A servo in a teaching arm is held by its flanges, with one of these pieces on each flank. Positions are from the output axis toward the tail, and from the servo's middle along that axis.

- Flanges: outer faces at ±16 mm, 22.6 mm free between them; M2 holes at 7, 15, 23 and 31 mm, in a row 13.5 mm from the centre plane.
- The next structure lies flat at 20.5 mm from the centre plane.
- On one servo it has M2 screws at 7 and 23 mm, 8 mm behind the middle.
- On the other, two M2 screws at 7 mm, at the middle and 8 mm behind it, each inside a hollow dowel 3.72 mm across and 1 mm high.
- The same piece must fit both flanks.
- A pair bears a tipping moment of 0.80 N m.
- 2,000 a year, dry rooms.

Half the moment, 0.40 N m, over screws 16 mm apart makes 25 N per screw. On the other servo the structure's two screws stand only 8 mm apart, which makes 50 N each. Borne by a dowel seat 3.7 mm wide and 1 mm deep alone, that is 14 MPa, well within the strength of glass-filled nylon. I use PA6-GF30, which creeps little under a lasting pull, and mould a saddle whose 3 mm ears straddle the flanges and are screwed at 7 and 23 mm.

The web is only 2 mm thick at its edges. Between the flanges it grows a pad 22.2 mm wide, 4.5 mm thick in all. Nut pockets in the pad leave 3 mm over each nut, so 2 mm remains where a dowel seat is sunk 1 mm into the outer face.

Turned over for the other flank, the frame needs its second dowel on the opposite side of the middle. So there are three seats in the row, at -8, 0 and +8 mm. They are 3.7 mm wide, a snug fit on the dowels. Slides form the ear holes.

CAD program (FreeCAD, mm):

```python
"""Side frame.

X = 0 is the flanges' hole row, 13.5 mm from the servo's centre plane, and +X points outward.
Z = 0 lies 15 mm from the output axis, and +Z points toward that axis.
Y runs along the output axis from the servo's middle; +Y is behind it on one flank and before it on the other.
"""

import math
import FreeCAD as App
import Part
from FreeCAD import Vector

PITCH = 8
DRAFT = 0.6
SLOPE = math.tan(math.radians(DRAFT))
TAPER = math.tan(math.radians(1))
M2_HOLE = 2.2
M2_BORE = 4.4
NUT_POCKET = 4.15
SEAT = 2  # the web's thickness beside the pad
WINDOW = 8  # square cable window of the frames
CROSS = [(PITCH, 0), (0, PITCH), (-PITCH, 0), (0, -PITCH)]
SQUARE = [(PITCH, PITCH), (-PITCH, PITCH), (-PITCH, -PITCH), (PITCH, -PITCH)]
SERVO_HALF = 16
FRAME_HALF = 12.5
EAR_OUT, EAR_TIP, EAR_R, EAR_SEAT, EAR_EDGE, EAR_NOTCH, EAR_ROUND = 19, 3.3, 3.8, 17.5, 2, 3.5, 0.5
SIDE_BACK = 7
PAD_HALF = 11.1
SIDE_SEAT, SIDE_PAD_T = 3, 4.5
DOWEL_D = 3.7
DOWEL_H = 1


def mirrored(points):
    """A closed outline from its half above the X axis."""
    return [*points, *[(x, -y) for x, y in reversed(points)]]


def polygon(points):
    """A closed wire through the points."""
    return Part.makePolygon([*points, points[0]])


def rectangle(x, y, width, height, radius=0):
    """A wire across the X axis, width along Y and height along Z, centred on (x, y, 0)."""
    h, v = width / 2 - radius, height / 2 - radius
    centres = [(y + h, v), (y - h, v), (y - h, -v), (y + h, -v)]
    if not radius:
        return polygon([Vector(x, cy, cz) for cy, cz in centres])
    corners = []
    for i, (cy, cz) in enumerate(centres):
        angles = [math.radians(90 * i + a) for a in (0, 45, 90)]
        corners.append([Vector(x, cy + radius * math.cos(a), cz + radius * math.sin(a)) for a in angles])
    edges = []
    for corner, following in zip(corners, corners[1:] + corners[:1]):
        edges.append(Part.Arc(*corner).toShape())
        edges.append(Part.LineSegment(corner[2], following[0]).toShape())
    return Part.Wire(edges)


def tapered_block(start, end, y, width, height, radius=0):
    """A block along X that narrows by 1 degree per side from start to end."""
    inset = abs(end - start) * TAPER
    wide = rectangle(start, y, width, height, radius)
    narrow = rectangle(end, y, width - 2 * inset, height - 2 * inset, radius - inset if radius else 0)
    return Part.makeLoft([wide, narrow], True, True)


def nut_pocket(start, end, y, z):
    """A hexagon along X, with corners toward +Z and -Z, that narrows by 1 degree per side."""
    wires = []
    for x in (start, end):
        r = (NUT_POCKET / 2 - abs(x - start) * TAPER) / math.cos(math.radians(30))
        angles = [math.radians(60 * i) for i in range(6)]
        wires.append(polygon([Vector(x, y + r * math.sin(a), z + r * math.cos(a)) for a in angles]))
    return Part.makeLoft(wires, True, True)


def saddle_blank(back, low, high, notches, pad):
    """A web with two ears from low to high that straddle a servo's flanges. notches: (side, how far toward the back)."""
    lean = (back + EAR_TIP) * SLOPE
    side_view = [(back, low), (back, high), (-EAR_TIP, high - lean), (-EAR_TIP, low + lean)]
    saddle = Part.Face(polygon([Vector(x, -EAR_OUT, z) for x, z in side_view])).extrude(Vector(0, 2 * EAR_OUT, 0))
    tips = [e for e in saddle.Edges if abs(e.CenterOfMass.x + EAR_TIP) < 1e-4 and abs(e.CenterOfMass.y) < 1e-4]
    saddle = saddle.makeFillet(EAR_R, tips)
    rims = [e for e in saddle.Edges if abs(abs(e.CenterOfMass.y) - EAR_OUT) < 1e-4 and e.CenterOfMass.x < back - 1e-4]
    saddle = saddle.makeFillet(EAR_ROUND, rims)

    section = mirrored([
        (back, EAR_OUT - EAR_EDGE),
        (back - EAR_EDGE, EAR_OUT),
        (-back, EAR_OUT),
        (-back, SERVO_HALF + (2 * back - SEAT) * SLOPE),
        (back - SEAT, SERVO_HALF),
    ])
    # the half outline runs from the back to the web's inner face, so the mirrored half closes the web
    height = high - low
    saddle = saddle.common(Part.Face(polygon([Vector(x, y, -height) for x, y in section])).extrude(Vector(0, 0, 2 * height)))

    saddle = saddle.fuse(tapered_block(back - SEAT, back - pad, 0, 2 * PAD_HALF, height - 1, 1.5)).removeSplitter()
    return saddle.cut([
        tapered_block(-EAR_TIP, depth, side * (SERVO_HALF + 2), 6, 2 * EAR_NOTCH) for side, depth in notches
    ])


def pierced_saddle(blank, back, ear_holes, pockets, seat, thick):
    cuts = []
    for side, z in ear_holes:
        base, inward = Vector(0, side * EAR_OUT, z), Vector(0, -side, 0)
        cuts.append(Part.makeCylinder(M2_HOLE / 2, EAR_OUT - SERVO_HALF, base, inward))
        cuts.append(Part.makeCylinder(M2_BORE / 2 - 0.1, EAR_OUT - EAR_SEAT, base, inward))
    pad = back - thick
    for z, y in pockets:
        cuts.append(nut_pocket(pad, back - seat, y, z))
        cuts.append(Part.makeCylinder(M2_HOLE / 2, thick, Vector(pad, y, z), Vector(1, 0, 0)))
    cuts.append(tapered_block(pad, back, 0, WINDOW - 0.5, WINDOW - 0.5, 0.5))
    return blank.cut(cuts)


EAR_HOLES = [(side, z) for side in (1, -1) for z in (PITCH, -PITCH)]


def side_blank():
    return saddle_blank(SIDE_BACK, -FRAME_HALF, FRAME_HALF, [(1, SIDE_BACK), (-1, SIDE_BACK)], pad=SIDE_PAD_T)


def dowel_seats():
    """Recesses round one row of the frame's holes, for the next structure's dowels."""
    return [
        Part.makeCone(DOWEL_D / 2, DOWEL_D / 2 - DOWEL_H * TAPER, DOWEL_H, Vector(SIDE_BACK, y, PITCH), Vector(-1, 0, 0))
        for y in (-PITCH, 0, PITCH)
    ]


frame = pierced_saddle(side_blank(), SIDE_BACK, EAR_HOLES, CROSS + SQUARE, seat=SIDE_SEAT, thick=SIDE_PAD_T)
frame = frame.cut(dowel_seats())

result = frame
Part.show(result)
```
